Rear cover of a delivery robot's screen head, down to the arch that carries it. Datum: the head shell's flat back; x/y from the screen's middle, y up the screen, which leans back 20 degrees; mm.
- Shell: 190 wide, y -132 to 154, with bosses for 3.5 mm tapping screws at ±62/-25 and ±62/105. Its cable port, 60 x 26 at 0/60, must be covered.
- A steel channel, 60 wide, leaves the shell between y 41 and -45 and runs down to y -91, 44 behind at the middle of its foot. Its cheeks reach 53 behind where they enter the arch.
- Arch top: begins at y -59, 32 behind the shell, and runs rearward. From there a trough falls forward to y -142 at the shell.
- It holds an emergency stop for a 16 mm hole, needing 34 of depth inside, which a standing person behind the robot can strike.
- 1,200 a year; wiped daily.

Port, channel and stop button need different depths, so the cover is a shallow dish with a deeper neck, moulded in ABS with 3 mm walls.

The dish is 180 mm wide and 14 mm deep and covers port and screws. The neck is 78 mm wide, which leaves room beside the 60 mm channel, and 60 mm deep. Its upper side slopes at 45 degrees to the shell's back. With the screen's lean, that points the stop rearward and 25 degrees up, toward a striking hand, and gives its contacts their 34 mm between the channel's cheeks.

The neck's lower edge follows arch top and trough with a 0.5 mm gap, and is cut off straight 120 mm below the screen's middle. Four wells, 9 mm in bore, sink the screws.

The stop's 16.2 mm hole slants across the mould's opening direction. It is drilled in a jig afterwards, which saves a slide.

The model, in CadQuery:

```python
"""Head back. x and y run from the screen's middle, y up the screen; z points out of the screen's front.
The shell's flat back lies at z = -60, and the cover stands on it toward -z."""

import math
import cadquery as cq

WALL = 3
SEAM = 0.5  # gap between two covers
CUP_BORE, CUP_WALL, CUP_FLOOR = 9, 2, 2.5  # screw wells
DRAFT = math.tan(math.radians(1))
ST35_CLEAR = 3.9
LEAN, ARCH_Y, ARCH_Z = 12, -42, 200
ARCH = cq.Location((0, ARCH_Y, ARCH_Z), (-LEAN, 0, 0))
CROWN_TOP = 853
SCOOP_Y, SCOOP_FOOT_Y = -7, -56
CHIN_Z = 769
HEAD_LEAN, HEAD_Y, HEAD_Z = 20, 62, 1123
HEAD = cq.Location((0, HEAD_Y, HEAD_Z), (90 - HEAD_LEAN, 0, 0))
HEAD_D = 60
BACK_WELLS = [(x, y) for x in (-62, 62) for y in (-25, 105)]
BACK_W, BACK_SPAN, BACK_R, BACK_D, BACK_TAPER, BACK_BLEND = 180, (-55, 149), 33, 14, 8, 9
NECK_W, NECK_D, NECK_TOP, NECK_CREST, NECK_FOOT, NECK_R = 78, 60, 75, 15, -120, 12
STOP_BUTTON_UP = 18  # the mushroom stands on the neck's slope, this far above its crest
STOP_D = 16
FAR = 1200


def plate(half, span, r, z):
    """A rounded rectangle at the height z, symmetric in x."""
    return (
        cq.Sketch()
        .rect(2 * half, span[1] - span[0])
        .vertices()
        .fillet(r)
        .reset()
        .moved(cq.Location((0, (span[0] + span[1]) / 2, z)))
    )


def lofted(base, top, blend):
    """A straight loft from base down to top, with the edges of its lowest face rounded."""
    return cq.Workplane("XY").placeSketch(base, top).loft(ruled=True).faces("<Z").edges().fillet(blend)


def wells(floor, rim, t=0, d=CUP_BORE):
    """The screw wells from their seats at floor down to rim. t = 0 is the hollow, 1 the outside."""
    z0 = floor - CUP_FLOOR * (1 - t)
    r, height = d / 2 + CUP_WALL * t, z0 - rim
    cone = cq.Solid.makeCone(r, r + height * DRAFT, height, cq.Vector(0, 0, z0), cq.Vector(0, 0, -1))
    return cq.Workplane("XY").pushPoints(BACK_WELLS).eachpoint(lambda loc: cone.moved(loc))


ARCH_IN_HEAD = HEAD.inverse * ARCH


def back_body(t):
    """The white back of the head with its neck, or what lies t inside them."""
    def dish(z, inset):
        return plate(BACK_W / 2 - inset, (BACK_SPAN[0] + inset, BACK_SPAN[1] - inset), BACK_R - inset, z)

    def neck(z, top, inset):
        return plate(NECK_W / 2 - inset, (NECK_FOOT - 40, top), NECK_R - t, z)

    back, crest = t - HEAD_D - BACK_D, t - HEAD_D - NECK_D
    shell = lofted(dish(-HEAD_D, 1.15 * t), dish(back, BACK_TAPER + 0.6 * t), BACK_BLEND - t)
    return shell.union(
        lofted(
            neck(-HEAD_D, NECK_TOP - math.sqrt(2) * t, t),
            neck(crest, NECK_CREST + t - math.sqrt(2) * t, 2 + t),
            BACK_BLEND - t,
        )
    )


def crown():
    """The arch's top with the slope that the head stands on, half a millimetre larger."""
    run, drop = SCOOP_Y - SCOOP_FOOT_Y, CROWN_TOP - CHIN_Z + WALL

    def slope_y(z):
        return SCOOP_Y + ((z - CROWN_TOP) * run - SEAM * math.hypot(run, drop)) / drop

    top, foot = CROWN_TOP + SEAM, CHIN_Z - WALL
    body = (
        cq.Workplane("YZ")
        .polyline([(slope_y(foot), foot), (150, foot), (150, top), (slope_y(top), top)])
        .close()
        .extrude(60, both=True)
    )
    return cq.Workplane(obj=body.val().moved(ARCH_IN_HEAD))


def below_foot():
    """All that lies below the neck's straight foot."""
    return (
        cq.Workplane(cq.Plane(cq.Location((0, NECK_FOOT, -HEAD_D), (-5, 0, 0))))
        .center(0, -FAR / 2)
        .box(2 * FAR, FAR, 2 * FAR)
    )


STOP_SEAT = cq.Plane(
    origin=(0, NECK_CREST + STOP_BUTTON_UP, STOP_BUTTON_UP - HEAD_D - NECK_D),
    xDir=(1, 0, 0),
    normal=(0, NECK_D, NECK_CREST - NECK_TOP),
)


def head_back_moulding():
    outside = -HEAD_D - BACK_D
    screw_holes = (
        cq.Workplane("XY", origin=(0, 0, outside))
        .pushPoints(BACK_WELLS)
        .circle(ST35_CLEAR / 2)
        .extrude(BACK_D)
    )
    return (
        back_body(0)
        .cut(back_body(WALL))
        .cut(crown())
        .cut(below_foot())
        .union(wells(-HEAD_D, outside, 1))
        .cut(wells(-HEAD_D, outside))
        .cut(screw_holes)
    )


stop_hole = (
    cq.Workplane(STOP_SEAT)
    .workplane(offset=-WALL - 1)
    .circle((STOP_D + 0.2) / 2)
    .extrude(WALL + 2)
)

result = head_back_moulding().cut(stop_hole)
```
